A spring balancer holds up a robot's arm through a pulling rod. The eye joins the rod's end to a pin on the arm. Take the pin's axis as datum.

- Pin: 40 mm, in a bought bush 46 mm outside and 40 mm long, pressed into the eye.
- The eye swings in a clevis with a 44 mm gap.
- Rod: 38 mm in diameter, with an M24 end 30 mm long. Its shoulder must seat 72 mm from the pin's axis.
- Pull: 21 to 34 kN, changing with every move of the arm, three shifts a day.
- The joint must not unscrew as the eye swings.
- Dust and grease, 0 to 45 °C.
- 10,000 a year.

The pull never stops and varies with each move, so fatigue decides. A drop forging in 42CrMo4 has no casting pores and its grain follows the ring. At 10,000 a year the dies are repaid.

The ring is 70 mm across at the parting line and tapers to about 66 at its faces, for draft. Round the 46 mm bush seat, that leaves a mean wall of about 10.9 mm on each side. The stress is 34,000 / (2 × 10.9 × 40) = 39 MPa before the bore's concentration. The faces are machined to 40 mm, which leaves 2 mm each side in the clevis.

A 38 mm neck, as wide as the rod, ends in a faced seat 72 mm from the pin. The rod's shoulder draws up against it. The M24 thread begins behind a 6 mm relief, so the shoulder seats fully. An M6 hole in the neck's side takes a set screw that keeps the rod from turning.

A 6 mm fillet runs all round where the neck meets the ring. Hot steel can fold over a sharp die edge, and the changing pull would work at the notch that a sharp corner leaves. At the ring's two faces the neck lies only 1 mm lower than the ring, so machining them to 40 mm trims the fillet there, and it keeps the same 2 mm from the clevis.

CAD program (build123d, mm):

```python
"""Rod eye."""

import math
from collections import namedtuple
from build123d import *

STOCK = 3  # on forged faces that are machined
LEAD_IN = 0.8
PITCH = {3: 0.5, 4: 0.7, 5: 0.8, 6: 1, 8: 1.25, 10: 1.5, 12: 1.75, 16: 2, 24: 3}
BUSH_D = 46
EYE_W = 40
EYE_R = 35
EYE_NECK = 72
NECK_FILLET = 6  # all round, where the neck meets the ring
X, Y, Z = Vector(1, 0, 0), Vector(0, 1, 0), Vector(0, 0, 1)
ORIGIN = Location()
Bore = namedtuple("Bore", "name at d top floor rough fit", defaults=(0, False))
Holes = namedtuple("Holes", "at points d depth kind fine", defaults=("tapped", None))


def seat(at, out, across=None):
    """A place whose z axis points along out."""
    return Plane(at, x_dir=across or (Z if abs(out.X) > 0.9 else X), z_dir=out).location


def up(z):
    return Pos(0, 0, z)


def flipped(z=0.0):
    return Pos(0, 0, z) * Rot(180, 0, 0)


def outline(points, plane=Plane.XY):
    """A sketch through points (a, b) or (a, b, corner radius)."""
    with BuildSketch(plane) as sketch:
        Polygon(*[p[:2] for p in points], align=None)
        for a, b, radius in (p for p in points if len(p) == 3):
            fillet(sketch.vertices().sort_by_distance((a, b, 0))[0], radius)
    return sketch.sketch


def spun(points, at=ORIGIN):
    """A body of revolution through points (r, z) about the z axis of at."""
    with BuildPart() as body:
        revolve(outline(points, Plane.XZ), Axis.Z)
    return at * body.part


def rod(d, z0, z1, at=ORIGIN):
    return at * Solid.make_cylinder(d / 2, abs(z1 - z0), Plane.XY.offset(min(z0, z1)))


def slab(axis, points, start, end, draft=0.0, edge=0.0, both=False):
    """An outline across the axis, drawn in the other two coordinates at start and extruded to end; its far edge, or both, rounded."""
    plane, way = {"X": (Plane.YZ.offset(start), X), "Y": (Plane.XZ.offset(-start), Y), "Z": (Plane.XY.offset(start), Z)}[axis]
    way = way * math.copysign(1, end - start)
    face = outline(points, plane).face()
    with BuildPart() as body:
        extrude(face if face.normal_at().dot(way) > 0 else -face, abs(end - start), dir=way)
        if draft:
            walls = [f for f in body.faces() if abs(f.normal_at().dot(way)) < 0.5]
            add(body.solid().draft(walls, Plane(plane.origin, z_dir=way), draft), mode=Mode.REPLACE)
        if edge:
            ends = body.faces().sort_by(Axis((0, 0, 0), way))
            fillet(ends[-1].edges() + (ends[0].edges() if both else []), edge)
    return body.part


def blend(part, shape, radius):
    """Adds the shape to the part, with a fillet where they meet."""
    add(shape)
    fillet(part.edges(Select.NEW), radius)


def cut(*shapes):
    if shapes:
        add(list(shapes), mode=Mode.SUBTRACT)


def faced(name, at, d, inside=0, z=0.0):
    return Bore(name, at, d, z + STOCK + 1, z, inside)


def bore(bores):
    cut(*[rod(b.d, b.floor, b.top, b.at) for b in bores if not b.fit])
    cut(*[spun([(0, b.floor), (b.d / 2, b.floor), (b.d / 2, b.top - LEAD_IN), (b.d / 2 + LEAD_IN, b.top), (0, b.top)], b.at) for b in bores if b.fit])


def drilled(holes):
    """The drill's diameter and depth under a thread, a reamed seat or a plain hole."""
    if holes.kind == "tapped":
        pitch = holes.fine or PITCH[holes.d]
        return round(holes.d - pitch + 0.01, 1), holes.depth + 2 * pitch
    return (round(holes.d) - 0.2 if holes.d < 13 else holes.d - 0.5, holes.depth) if holes.kind == "reamed" else (holes.d, holes.depth)


def drill(*patterns):
    tools = []
    for holes in patterns:
        d, depth = drilled(holes)
        step = [(d / 2, -holes.depth), (d / 2, -depth)] if depth > holes.depth else [(d / 2, -depth)] * (d < holes.d)
        tool = spun([(0, 0.5), (holes.d / 2, 0.5), (holes.d / 2, -holes.depth), *step, (0, -depth - 0.3 * d)])
        tools += [holes.at * Pos(*p) * tool for p in holes.points]
    cut(*tools)


EYE_NECK_AT = seat((-EYE_NECK, 0, 0), -X)
EYE_BORES = [faced("side", up(EYE_W / 2), 2 * EYE_R + 4), Bore("bush seat", up(EYE_W / 2), BUSH_D, 0, -EYE_W - 4, 0, True), faced("side", flipped(-EYE_W / 2), 2 * EYE_R + 4, 40),
             faced("neck", EYE_NECK_AT, 44), Bore("thread relief", EYE_NECK_AT, 25, 0, -6)]
EYE_LOCK_AT = seat((18 - EYE_NECK, 19, 0), Y)
EYE_HOLES = [Holes(EYE_LOCK_AT, [(0, 0)], 6, 10), Holes(EYE_NECK_AT, [(0, 0)], 24, 35)]


def rod_eye_forging():
    """The lower die's half, and its mirror image. The outer edges' 3 mm radii lie in the stock that is faced off, and are not drawn."""
    side = EYE_W / 2 + STOCK
    with BuildPart() as eye:
        # The fillet reaches past the ring's forged faces, so it is made on a taller ring and trimmed
        add(spun([(0, -2 * side), (EYE_R - 5, -2 * side), (EYE_R + 5, 2 * side), (0, 2 * side)]))
        blend(eye, rod(38, -EYE_NECK, STOCK + 1, EYE_NECK_AT) & slab("Y", [(-EYE_NECK - 2 * STOCK + 1, 25), (-EYE_NECK - 1, -25), (0, -25), (0, 25)], -25, 25), NECK_FILLET)
        split(bisect_by=Plane.XY, keep=Keep.BOTTOM)
        split(bisect_by=Plane.XY.offset(-side))
        mirror(about=Plane.XY)
    return eye.part


with BuildPart() as eye:
    add(rod_eye_forging())
    bore(EYE_BORES)
    drill(*EYE_HOLES)

result = eye.part
```
